- Plain bearing between a fixed axle stub and a wheel of a pool robot.
- Datum: the seat at the stub's root; distances run outward.
- Stub: 22 mm across with two flats 20 mm apart, 31.3 mm long, narrowing 0.6° per side. The bearing must not turn on it.
- Wheel hub: from 2.4 to 31.1 mm; bore 28.3 mm at its inner end, narrowing outward by 0.6° per side.
- A retaining disc lies at 31.5 mm. Its two lugs, 5 mm wide and 2 mm long, point inward over the flats and must be held from turning.
- Worst load: up to 236 N, if the brush jams and the drive gear and the brush gear push the wheel the same way with 118 N each.
- 22.5 rpm, in pool water with fine sand, never greased.
- 240,000 a year.

Running wet without grease points to acetal. It is moulded, with the gate on the flange so that no scar touches the running face.

The sleeve is 28 mm across at the flange and tapers at the same 0.6° as the hub, so the play stays at 0.3 mm along the whole bearing and the part still leaves its mould. The load is light: 236 N over 28 × 28.7 mm is 0.29 MPa.

A bore with two flats, 0.1 mm clear all round, keys the sleeve to the stub and leaves a wall of about 2.9 mm. The 36 mm flange, 2.2 mm thick, takes the wheel's inward thrust. Two notches in the outer end, 5.3 mm wide and 2.2 mm deep, hold the disc's lugs, so a turning wheel can't unscrew the disc.

CAD program (CadQuery, mm):

```python
"""Wheel bushing. The wheel runs wet on it."""

import math
import cadquery as cq

DRAFT = 0.6                          # least draft, on ribs, bosses and bores
STUB_D, STUB_FLATS, STUB_Y = 22, 20, 182.3
BUSH_D = 28
BUSH_Y = 151


def slope(angle):
    return math.tan(math.radians(angle))


def stub(z0, z1, play=0):
    """The axle stub with its two flats, which key the bushing."""
    r = STUB_D / 2 + play
    x = STUB_FLATS / 2 + play
    y = math.sqrt(r**2 - x**2)
    return (
        cq.Workplane("XY", origin=(0, 0, z0))
        .moveTo(x, y)
        .threePointArc((0, r), (-x, y))
        .lineTo(-x, -y)
        .threePointArc((0, -r), (x, -y))
        .close()
        .extrude(z1 - z0, taper=DRAFT)
    )


length = STUB_Y - BUSH_Y + 0.2
flange_r, flange_t = BUSH_D / 2 + 4, 2.2
bushing = (
    cq.Workplane("XZ")
    .polyline([
        (0, 0),
        (flange_r, 0),
        (flange_r - flange_t * slope(DRAFT), flange_t),
        (BUSH_D / 2, flange_t),
        (BUSH_D / 2 - (length - flange_t) * slope(DRAFT), length),
        (0, length),
    ])
    .close()
    .revolve(360, (0, 0, 0), (0, 1, 0))
)
bushing = bushing.cut(stub(0, length + 1, 0.1))      # runs out through the top

# notches for the disc's lugs
notch_w, notch_h, notch_depth = 2 * BUSH_D, 5.3, 2.2
narrowing = 2 * notch_depth * slope(DRAFT)
notches = (
    cq.Workplane("XY", origin=(0, 0, length - notch_depth))
    .rect(notch_w - narrowing, notch_h - narrowing)
    .workplane(offset=notch_depth)
    .rect(notch_w, notch_h)
    .loft()
)

result = bushing.cut(notches)
```
